- One of four ribs at 90 degrees that brace a round column on its floor plate. This one also holds the ring of a parking chain.
- Datum: the column's axis and the top of the floor plate. The column is 152.4 mm across. Both neighbours are steel and can be welded.
- The column takes a tilting moment of 2 kN m in any direction; two opposite ribs carry it when it lies in their plane.
- The chain's ring is of 6 mm wire, 26 mm inside, and must hang near the rib's top. It pulls with up to 400 N.
- A floor anchor with a 56 mm washer stands 495 mm out on the same line; stay within 420 mm.
- Indoor hall, washed down at times. 150 a year.

The rib works in its own plane, so a flat profile is enough: laser-cut S235, 7.94 mm thick, welded and painted. It meets the column from 110 to 240 mm height and the floor plate from 165 to 275 mm out. With the foot's middle at 220 mm, 2 kN m puts 2,000 / (2 × 0.22) = 4.5 kN on it. At the column that bends a 130 mm high section with 650 N m, about 29 MPa.

The inner corner is cut away, so water doesn't stand where column, plate and rib would meet. The outer edge slopes from the foot to the top, and the foot ends well short of the anchor.

A 14 mm hole, 98 mm out and 222 mm up, takes the 6 mm ring with play. It leaves 11 mm of steel to the top edge, which the 26 mm ring can still reach round. At 400 N that strip is hardly loaded.

The part in OpenSCAD (millimetres):

```openscad
// Chain gusset.

$fn = 96;

T8 = 7.94;
COLUMN_D = 152.4;
GUSSET_H = 240;
GUSSET_REACH = 275;
GUSSET_EYE = [98, 222];
eps = 0.01;

// Plain holes: right through.
module holes(d, places) {
    for (p = places)
        translate([p[0], p[1], -eps])
            cylinder(d = d, h = T8 + 2 * eps);
}

module gusset() {
    linear_extrude(height = T8)
        polygon([
            [COLUMN_D / 2, 110],
            [165, 0],
            [GUSSET_REACH, 0],
            [115, GUSSET_H],
            [COLUMN_D / 2, GUSSET_H]
        ]);
}

difference() {
    gusset();
    holes(14, [GUSSET_EYE]);
}
```
